This part joins a gear motor's shaft to a plastic track wheel. A jammed track puts 0.49 N m through it, in either direction.

Measure outward from the frame beam's outer face:
- The shaft is 3.98 mm in diameter and ends at 18.5 mm. Its last 15 mm have a flat 1.5 mm from the axis.
- A spacer ring of 7.2 mm outside diameter ends at 6.9 mm. The hub is pushed up to it.
- The wheel's seat is at 11.9 mm, in a round recess of 25 mm diameter. Its bore has ribs that leave 7.9 mm clear.
- The wheel has eight 4.2 mm holes on a 16 mm circle. M4 x 22 screws come from its far side, with their heads at 25.9 mm.

Pupils fit and remove it with hexagon keys. We need 20,000 a year.

Torque has to pass from a 4 mm shaft to a soft wheel, so the hub grips the one on its flat and the other on a wide circle. I turn it from 6061-T6, which holds small threads far better than plastic.

The flange is 24 mm across, inside the 25 mm recess, and 5 mm thick to fill the gap from spacer to seat. A 7.8 mm pilot, 7 mm long, centres the wheel.

Four M4 threads stand on the 16 mm circle. Two screws are enough: 0.49 / (2 x 0.008) = 31 N each. Their tips stand 3 mm out of the flange.

An M3 x 8 set screw enters through the flange's rim, midway between two of those threads. Its flat tip has a radius of 1 mm, so the jam pushes it back with 0.49 / 0.001 = 490 N. Its 7.5 mm of thread has about 35 mm² in shear, which gives 14 MPa.

The model, in OpenSCAD:

```openscad
// Hub. z = 0 is the flange's face toward the motor; the set screw stands in its rim, on +y.

$fn = 96;

GRID = 8;
M4 = 4;
M3 = 3;
HUB_D = 24;
HUB_FLANGE = 5;
HUB_PILOT_D = 7.8;
HUB_PILOT_L = 7;
HUB_HOLE_ANGLE = 45;  // from the set screw to the wheel's screws
CHAMFER = 0.3;
eps = 0.01;

c = CHAMFER;
bore = M4 / 2;
flange = HUB_D / 2;
pilot = HUB_PILOT_D / 2;
end = HUB_FLANGE + HUB_PILOT_L;

module hub() {
    difference() {
        rotate_extrude()
            polygon([
                [bore + c, 0], [flange - c, 0], [flange, c],
                [flange, HUB_FLANGE - c], [flange - c, HUB_FLANGE], [pilot, HUB_FLANGE],
                [pilot, end - c], [pilot - c, end], [bore, end], [bore, c]
            ]);

        for (i = [0:3])
            rotate([0, 0, HUB_HOLE_ANGLE + i * 90])
                translate([GRID, 0, -eps])
                    cylinder(h = HUB_FLANGE + 2 * eps, d = M4);

        translate([0, 0, HUB_FLANGE / 2])
            rotate([-90, 0, 0])
                cylinder(h = HUB_D, d = M3);
    }
}

hub();
```
